If the circlip on a drone motor's shaft opened in flight, the propeller would leave with the rotor, so this part must keep the clip in its groove, turning with the shaft at 4,300 rpm. From the end face of the 14.99 mm shaft, which has a 0.5 mm chamfer and an M3 thread 7.5 mm deep, the clip lies 1.5 to 2.5 mm up in a groove 0.345 mm deep, its lugs reaching 10.7 mm from the axis, with a shim 21 mm across and 0.5 mm thick right above it, and then a bearing whose outer ring and seal stand still. The surrounding recess is fixed, 26 mm across, and its floor lies 3.3 mm beyond the shaft's end; 1,500 a year are needed.

To leave its groove the clip has to grow outward by 0.345, so a wall close round its lugs is enough. The part is a small cup turned from 6061-T6 bar: every face is round, which also keeps it balanced.

A bore of 22 would leave 0.3 beside the lugs, less than the groove's depth, but the cup can sit 0.055 off centre on the shaft, and the 0.355 that this opens is 0.01 too much to hold the clip. The bore is therefore 21.8 ±0.1, and the recess that centres the cup is held to 15.1 ±0.05, which together leave 0.33 at most, and at least 0.07 for the cup to slip over the lugs. The rim covers 0.8 of the clip's 1 mm thickness and stops 0.7 short of the bearing, so the cup seats on the shaft and does not rub on the fixed seal. The shim is narrower than the bore and cannot meet the rim.

The recess of 15.1 is 1.2 deep, so it reaches well past the shaft's chamfer and centres the cup. At 0.6 deep it would hold the shaft over only 0.1, which a chamfer cut 0.2 too large takes away; at 1.2 it holds the shaft over 0.7, or 0.5 with such a chamfer, and still leaves 0.3 to the clip. The floor is 2.5 thick, enough to sink an M3 countersunk head flush. Outside it is 24.4 across, which leaves 0.8 to the fixed recess all round and below.

CAD program (CadQuery, mm):

```python
"""Locking cover. Cup on the shaft's end that keeps the circlip from opening.

Z runs up the shaft from the cup's outer face, so the shaft's end face lies at 2.5.
"""

import cadquery as cq

CLEAR = {2.5: 2.9, 3: 3.4, 4: 4.5}
SINK_RATIO = 2.24  # ISO 10642 head
LEAD_IN = 0.5
BEARING_ID = 15
SHIM_ID = BEARING_ID + 0.1
LOCK_OD, LOCK_ID, LOCK_FLOOR, LOCK_H, LOCK_PILOT = 24.4, 21.8, 2.5, 4.8, 1.2  # bore +-0.1 and recess of 15.1 +-0.05, or the clip can leave its groove


def turned(*points):
    """Revolve a half section (radius, height) about Z."""
    return cq.Workplane("XZ").polyline(points).close().revolve(360, (0, 0), (0, 1))


pilot, step, sink = SHIM_ID / 2, LOCK_FLOOR + LOCK_PILOT, 3 * SINK_RATIO / 2
result = turned(
    (sink, 0), (LOCK_OD / 2 - LEAD_IN, 0), (LOCK_OD / 2, LEAD_IN), (LOCK_OD / 2, LOCK_H), (LOCK_ID / 2, LOCK_H), (LOCK_ID / 2, step),
    (pilot, step), (pilot, LOCK_FLOOR), (CLEAR[3] / 2, LOCK_FLOOR), (CLEAR[3] / 2, sink - CLEAR[3] / 2))
```
